A small electric van has a welded frame with a battery bay in its middle. This member runs lengthwise along the foot of the bay, one on each side.

- Datum: the middle of its length.
- Four cross members, 50 mm square, butt against its inner side at ±240 and ±400 mm. Its top and underside lie flush with theirs.
- Two posts of 50 mm square tube, open at the foot, stand on it at ±400 mm. Water that gets into them must run out below.
- A 2 mm cap is welded flush into each of its ends and closes it.
- Nothing may reach beyond ±440 mm.
- The 85 kg battery rests on the cross members at ±240 mm; count 2.5 g.
- Axle links push up to 2.1 kN along it.
- Road spray and salt. 600 a year.

The neighbours set 50 mm of height, so a square tube of 50 mm lets posts and cross members meet it flush. It is 850 mm long: the posts at ±400 mm then stand wholly on it, ending level with its ends.

The battery puts 85 x 9.81 x 2.5 / 4 = 521 N on it at each inner cross member. Between the posts that bends it with 521 x 160 mm = 83 N m, or about 15 MPa in a 2 mm wall. Beside the drain holes the links add 2,100 / 342 mm² = 6 MPa. Strength is no issue; 2 mm gives a sound wall to weld to.

S355 tube is sawn square and drilled, with no bending or machining. An 8 mm hole goes through top and bottom walls under the middle of each post, so the post drains straight through and coating and wax can get in. The part is the same for both sides.

The model, in build123d:

```python
"""Sill. It runs along z from one end, so the middle of its length lies at z = 425; x points up."""

from build123d import *

TUBE, TUBE_WALL, TUBE_R = 50, 2, 4
BAY_X = 400
DRAIN = 8
X = Vector(1, 0, 0)
CUT = Mode.SUBTRACT


def span(size):
    return sorted(size) if isinstance(size, tuple) else (-size / 2, size / 2)


def pin(diameter, start, way, length, mode=Mode.ADD):
    add(Solid.make_cylinder(diameter / 2, length, Plane(origin=start, z_dir=way)), mode=mode)


def prism(sketch, along, plane=Plane.XY, mode=Mode.ADD):
    """Extrudes a sketch drawn on that plane over a span of the plane's normal."""
    low, high = span(along)
    extrude(plane.offset(low) * sketch, amount=high - low, dir=plane.z_dir, mode=mode)


def window(length, width, r, centre=(0, 0)):
    with BuildSketch() as sketch:
        with Locations(centre):
            RectangleRounded(length, width, r)
    return sketch.sketch


def square_tube(length, size=TUBE, wall=TUBE_WALL, r=TUBE_R):
    prism(window(size, size, r) - window(size - 2 * wall, size - 2 * wall, r - wall), (0, length))


def wall_holes(diameter, stations, side=1, size=TUBE, y=0):
    """Holes through the +x or -x wall of a square tube; side 0 goes through both."""
    for z in stations:
        pin(diameter, (0 if side else -size, y, z), X * (side or 1), 2 * size, CUT)


with BuildPart() as sill:
    square_tube(2 * BAY_X + TUBE)
    wall_holes(DRAIN, [TUBE / 2, 2 * BAY_X + TUBE / 2], 0)

result = sill.part
```
